Design the right-hand wall of a welded box arm. Datum is the table's axis at the deck's top face; x runs toward the nose, z up.

The deck is 20 mm thick. Its right edge runs from y = 160 at x = −827, through 215 at −210 and 215 at 179, to 165 at 229. The wall stands under it, 2 mm inside this edge. It starts at the root plate, x = −827, and ends at a nose plate with its inner face at x = 221.

Below, a welded frame closes the arm. Its underside is at z = −275 at the root, −353 from x = −369 to −194, and −273 at the nose. A screwed cover, 2 mm thick, lies against it and should not stick out.

Work on the table twists the arm by up to 3,700 N m, to and fro, and puts about 7.5 kN of shear on its two walls.

Twist and shear are what a thin closed wall carries well. At the root the box encloses about 310 × 262 mm, so 3,700 N m gives 3,700,000 / (2 × 81,200 × 6) = 3.8 MPa in 6 mm plate. The shear adds 2.4 MPa. S355 of 6 mm is ample and welds easily to the thick deck.

The deck's edge changes direction twice, so the wall is one plate with two bends: 5° where the arm reaches its full width, and 45° at the nose. That saves two upright welds. The inside radius is 8 mm.

Its top edge is straight and meets the deck's underside. The lower edge follows the belly, which makes the wall 257 mm high at the root and 335 mm at the deepest place. It ends 2 mm below the frame, so the cover lies flush behind it. The laser cuts this outline before bending, together with a 6 mm hole beside the table's axis.

The part in CadQuery (millimetres):

```python
"""Right arm side."""

import math
import cadquery as cq


def between(points, x):
    """The height of a polyline at x."""
    (x0, y0), (x1, y1) = next((a, b) for a, b in zip(points, points[1:]) if x <= b[0] or b is points[-1])
    return y0 + (y1 - y0) * (x - x0) / (x1 - x0)


ARM_LENGTH = 850
PLATE = 20
SKIN = 6
SHEET = 2
SKIN_RADIUS = 8
EDGE_BREAK = 0.4  # on the edges that a hand meets, dressed by hand before painting
ROOT_THICK = 23
ROOT_WIDTH = 320
ARM_ROOT = ROOT_THICK - ARM_LENGTH
ARM_KINK = -210
ARM_NOSE = 229
ARM_HALF = 215
NOSE_CHAMFER = 50
DECK_LIP = 2
DECK_EDGE = [(ARM_ROOT, ROOT_WIDTH / 2), (ARM_KINK, ARM_HALF), (ARM_NOSE - NOSE_CHAMFER, ARM_HALF), (ARM_NOSE, ARM_HALF - NOSE_CHAMFER)]
SIDE_LINE = [(x - DECK_LIP * back, y - DECK_LIP) for (x, y), back in zip(DECK_EDGE[:3], (0, 0, 0.5))]
NOSE_X = ARM_NOSE - DECK_LIP - SKIN
SIDE_END = NOSE_X + SKIN * math.sqrt(0.5)
SIDE_LINE.append((SIDE_END, SIDE_LINE[2][1] - (SIDE_END - SIDE_LINE[2][0])))
BELLY_LINE = [(ARM_ROOT, -275), (-369, -353), (-194, -353), (NOSE_X, -273)]
NOSE_HOLE_D = 6
SIDE_HOLE_Z = -50
BLANK = 400  # height of the bent plate before its top is cut level


def section(corner, way):
    """The plate's section across its way, with the lower outer edge at the corner and both lower edges broken."""
    outward = cq.Vector(0, 0, 1).cross(way)
    return (
        cq.Workplane(cq.Plane(origin=corner, xDir=outward, normal=way))
        .polyline([
            (-EDGE_BREAK, 0),
            (0, EDGE_BREAK),
            (0, BLANK),
            (-SKIN, BLANK),
            (-SKIN, EDGE_BREAK),
            (-SKIN + EDGE_BREAK, 0),
        ])
        .close()
    )


stations = sorted(x for x, _ in SIDE_LINE + BELLY_LINE[1:3])
corners = [cq.Vector(x, between(SIDE_LINE, x), between(BELLY_LINE, x) - SHEET) for x in stations]
ways = [cq.Vector(b.x - a.x, b.y - a.y, 0).normalized() for a, b in zip(corners, corners[1:])]
turns = [0, *(a.getAngle(b) for a, b in zip(ways, ways[1:])), 0]
bend = SKIN_RADIUS + SKIN
setbacks = [bend * math.tan(turn / 2) for turn in turns]

# flat panels, joined by bends about vertical axes
side = cq.Workplane("XY")
for k, way in enumerate(ways):
    start = corners[k] + way * setbacks[k]
    end = corners[k + 1] - way * setbacks[k + 1]
    side = side.union(cq.Solid.extrudeLinear(section(start, way).val(), [], end - start))
    if turns[k + 1] > 1e-6:
        side = side.union(section(end, way).revolve(math.degrees(turns[k + 1]), (-bend, 0), (-bend, -1)))

# level top, under the deck plate
side = side.cut(
    cq.Workplane("XY", origin=(0, 0, -PLATE))
    .rect(4 * ARM_LENGTH, 4 * ARM_LENGTH)
    .extrude(BLANK)
)

# the nose end is broken all round but for its top, which lies in a weld
side = side.faces(">X").edges("not >Z").chamfer(EDGE_BREAK)

side = side.cut(
    cq.Workplane("XZ")
    .center(0, SIDE_HOLE_Z)
    .circle(NOSE_HOLE_D / 2)
    .extrude(-ARM_HALF)
)

result = side
```
